- Two of these upright members hold each 12 kg display inside a robot's column.
- Datum: the display's back, level with the display's middle; depth is measured away from the display.
- Display: M6 threads at 100 mm above and below the datum, in line with the member.
- Column base: a steel plate, top face 469 mm below the datum, with an M5 thread 20 mm deep from the display's back.
- Column crown: a steel plate, underside 447.5 mm above the datum, with an M5 thread at the same depth. Steel posts set this distance.
- Load on each: half the display's weight, 59 N, and half of a 150 N push on the screen, 252 mm above the datum.
- Warm, dry air that may differ from the posts' temperature; the robot crosses door sills.
- 360 a year.

A push on the screen bends the rail between base and crown, so it needs depth rather than thickness. I fold a channel from laser-cut 2 mm 5052, with a 44 mm web against the display and 28 mm flanges.

The push puts about 59 N on the rail's top end. At the upper M6 hole, 346 mm below, that gives 59 x 346 / 760 mm³ = 27 MPa, well within this alloy.

End tabs 32 mm deep, folded from the same blank, replace separate brackets. The foot has a 5.5 mm hole and is screwed down, so it carries the weight. The rail is 914.5 mm long and stops 2 mm below the crown. There an 8 mm hole takes a rubber grommet round the screw. Aluminium and steel can then grow differently, and length errors don't strain the display.

Reliefs at the four corners keep the bends apart.

The part in build123d (millimetres):

```python
"""Display rail. A channel from end to end. Its web lies on a display's back, at z = 0, and its origin is level with the display's middle. y points up, and depth runs toward -z.
Its foot is screwed down; its top ends short of the crown, and is pinned there in a rubber grommet."""

import math
from build123d import *

X, Y, Z = Vector(1, 0, 0), Vector(0, 1, 0), Vector(0, 0, 1)
SIDES = (-1, 1)  # below, above
HEIGHT = 1720
COLLAR_Z = 773
SKIN = 1.5
ALU = 2
RING = 5
CAP_T = 3
CLEAR = {3: 3.4, 4: 4.5, 5: 5.5, 6: 6.6, 8: 9}  # ISO 273, medium
RELIEF = 2
PANEL_SEAM = 1
DISPLAY_LOW, DISPLAY_HIGH = 783, 1713  # heights of the display's ends above the floor
DISPLAY_Z = (DISPLAY_LOW + DISPLAY_HIGH) / 2
VESA = 200
PEDESTAL_Z = COLLAR_Z + PANEL_SEAM
BASE_Z = PEDESTAL_Z + RING
CAP_LOW = HEIGHT - CAP_T
SPACER_H = 15
CROWN_Z = CAP_LOW - SKIN - SPACER_H
RAIL_W, RAIL_FLANGE, RAIL_TAB, RAIL_SCREW_IN, RAIL_PLAY, RAIL_GROMMET = 44, 28, 32, 20, 2, 8


def place(point, z=Z, x=None):
    """A frame at a point, by its z and x."""
    z = Vector(z).normalized()
    return Location(Plane(Vector(point), x_dir=x if x is not None else Y.cross(z) if abs(z.Y) < 0.9 else X, z_dir=z))


def level(points, z):
    return [Vector(x, y, z) for x, y in points]


def rim(corners):
    return list(zip(corners, [*corners[1:], corners[0]]))


def facing(corners):
    return sum((a.cross(b) for a, b in rim(corners)), Vector()).normalized()


def set_back(corners, by):
    """A flat outline with each edge moved inward; by gives one distance, or one for each edge."""
    corners = [Vector(c) for c in corners]
    by = by if isinstance(by, list) else [by] * len(corners)
    inward = [facing(corners).cross(b - a).normalized() for a, b in rim(corners)]
    moved = []
    for k, corner in enumerate(corners):
        c = inward[k - 1].dot(inward[k])
        moved.append(corner + (inward[k - 1] * (by[k - 1] - c * by[k]) + inward[k] * (by[k] - c * by[k - 1])) / (1 - c * c))
    return moved


def in_line(first, second):
    way = (first[1] - first[0]).normalized()
    low, high = sorted((p - first[0]).dot(way) for p in second)
    return all((p - first[0]).cross(way).length < 1e-4 for p in second) and min(high, (first[1] - first[0]).length) - max(low, 0) > 1


def folded(t, inside, *panels, seams=(), reliefs=()):
    """A sheet of thickness t from the corners of its panels on one face; the metal of the first lies toward the point inside.
    Panels that share an edge are bent there with an inner radius of t. seams: (panel, corner, corner, gap) is a cut edge, set back by the gap.
    reliefs: corners where two bends meet, and both end short."""
    panels = [[Vector(c) for c in panel] for panel in panels]
    cut = lambda k, edge: [gap for n, a, b, gap in seams if n == k and in_line(edge, (Vector(a), Vector(b)))]
    if facing(panels[0]).dot(Vector(inside) - panels[0][0]) > 0:
        panels[0].reverse()
    links = []
    for k in range(1, len(panels)):
        n, hinge, root = next((n, e, f) for n in range(k) for e in rim(panels[n]) for f in rim(panels[k]) if in_line(e, f) and not cut(n, e) + cut(k, f))
        if (hinge[1] - hinge[0]).dot(root[1] - root[0]) > 0:
            panels[k].reverse()
        links.append((n, rim(panels[n]).index(hinge), k, next(j for j, f in enumerate(rim(panels[k])) if in_line(hinge, f))))
    gaps = [[sum(cut(k, edge)) for edge in rim(panel)] for k, panel in enumerate(panels)]
    bends = []
    for n, i, k, j in links:
        a, b = rim(panels[n])[i]
        turn, angle = facing(panels[n]).cross(facing(panels[k])).normalized(), facing(panels[n]).get_angle(facing(panels[k]))
        radius = 2 * t if turn.dot(b - a) > 0 else -t
        gaps[n][i] = gaps[k][j] = abs(radius) * math.tan(math.radians(angle / 2))
        bends.append((turn, angle, radius))
    flats = [set_back(panel, gap) for panel, gap in zip(panels, gaps)]
    with BuildPart() as sheet:
        for flat in flats:
            extrude(Face(Wire.make_polygon(flat)), amount=t, dir=-facing(flat))
        for (n, i, k, j), (turn, angle, radius) in zip(links, bends):
            (a, b), normal = rim(flats[n])[i], facing(flats[n])
            way = (b - a).normalized()
            low, high = sorted((p - a).dot(way) for p in rim(flats[k])[j])
            a, b = a + way * max(low, 0), a + way * min(high, (b - a).length)
            a, b = (p + way * s * RELIEF * any((p - corner).length < 5 * t for corner in reliefs) for p, s in [(a, 1), (b, -1)])
            add(Solid.revolve(Face(Wire.make_polygon([a, b, b - normal * t, a - normal * t])), angle, Axis(a - normal * radius, turn)))
    return sheet.part


def flange(a, b, inward, width, mitres=(0, 0)):
    """The corners of a flange on the edge a to b; its ends lean in by the mitre angles."""
    a, b = Vector(a), Vector(b)
    way = (b - a).normalized()
    across = (Vector(inward) - way * Vector(inward).dot(way)).normalized() * width
    first, last = (way * width * math.tan(math.radians(m)) for m in mitres)
    return [a, b, b + across - last, a + across + first]


def holes(d, points, axis=Z, reach=8):
    """Cuts holes through the sheet or wall at these points."""
    with Locations(*[place(p, axis) for p in points]):
        Cylinder(d / 2, 2 * reach, mode=Mode.SUBTRACT)


low, high, x = BASE_Z - DISPLAY_Z, CROWN_Z - RING - RAIL_PLAY - DISPLAY_Z, RAIL_W / 2
web = level([(-x, low), (x, low), (x, high), (-x, high)], 0)
seams = [(k, p, p - Z * RAIL_TAB, ALU + 0.3) for k, edge in enumerate(rim(web), 1) for p in edge]
with BuildPart() as rail:
    add(folded(ALU, -Z, web, *(flange(a, b, -Z, width) for (a, b), width in zip(rim(web), (RAIL_TAB, RAIL_FLANGE) * 2)), seams=seams, reliefs=web))
    holes(CLEAR[6], [(0, s * VESA / 2, 0) for s in SIDES])
    holes(CLEAR[5], [(0, low, -RAIL_SCREW_IN)], Y)
    holes(RAIL_GROMMET, [(0, high, -RAIL_SCREW_IN)], Y)

result = rail.part
```
